Four posts in each small racing quadcopter hold down its printed camera housing and tail carrier by caps 16 mm above the frame plate, so 800 are needed a year. Each post stands in a 3.8 mm bore of the printed part and takes an M2 screw from either end, each of which enters by 4.4 mm; the lower screw also holds the battery tray and is undone whenever the tray is changed. Mass counts, and the posts take knocks in crashes.

A 3.8 mm bore and an M2 thread leave little choice of diameter. At 3.5 mm the post slips into the bore and keeps 0.75 mm of wall outside the thread.

6061-T6 is light and taps cleanly. Drawn bar already has the outside size, so the lathe only faces, chamfers, drills and taps. Threads 6 mm deep leave 1.6 mm beyond each screw's 4.4 mm. Between them a 1.6 mm core hole runs through, which saves a little mass.

Both ends are alike, so one program cuts them and the post can't be fitted upside down. Chamfers of 0.2 mm lead it into the printed bore. It is anodised afterwards.

The part in FreeCAD (millimetres):

```python
"""Standoff."""

import FreeCAD as App
import Part
from FreeCAD import Vector

M2 = 2
M2_PITCH = 0.4
STANDOFF_D, STANDOFF_L, STANDOFF_CHAMFER = 3.5, 16, 0.2
STANDOFF_THREAD = 6

post = Part.makeCylinder(STANDOFF_D / 2, STANDOFF_L)
rims = [e for e in post.Edges if isinstance(e.Curve, Part.Circle)]
post = post.makeChamfer(STANDOFF_CHAMFER, rims)
post = post.cut(Part.makeCylinder((M2 - M2_PITCH) / 2, STANDOFF_L))
for z in (0, STANDOFF_L - STANDOFF_THREAD):
    post = post.cut(Part.makeCylinder(M2 / 2, STANDOFF_THREAD, Vector(0, 0, z)))

result = post.removeSplitter()
Part.show(result)
```
